- A replaceable dust filter for the cooling air of an outdoor equipment box.
- It sits in a square pocket, 112 × 112 mm, between a slotted wall and a row of slats. Wall and slats are 6 mm apart.
- The pocket's window is 104 × 104 mm; a ledge 4 mm wide runs round it.
- Air flow is about 17 L/s, pushed by one fan that also has to feed the rest of the box.
- Spray and dust reach it. Hirers take it out, rinse it and put it back.
- No air may pass round its edges, and it must not rattle.
- Needed: 240 a year.

Through the 104 mm window, 17 L/s moves at 0.017 / 0.0108 = 1.6 m/s. Open-cell polyurethane foam lets that through at a low pressure loss, and it can be rinsed and used again, which paper can't.

The block is cut to the pocket's full 112 mm, so its edges touch all four sides. It is 8 mm thick in a 6 mm room. The wall squeezes it by a quarter, which seals it on the ledge and holds it still without a frame or clip.

A steel-rule die cuts the plain square from sheet in one stroke. It has no front or back and no top, so it can't be put in wrongly.

CAD program (CadQuery, mm):

```python
"""Air filter."""

import cadquery as cq

FILTER = 112
FILTER_T = 8

result = cq.Workplane("XY").rect(FILTER, FILTER).extrude(FILTER_T)
```
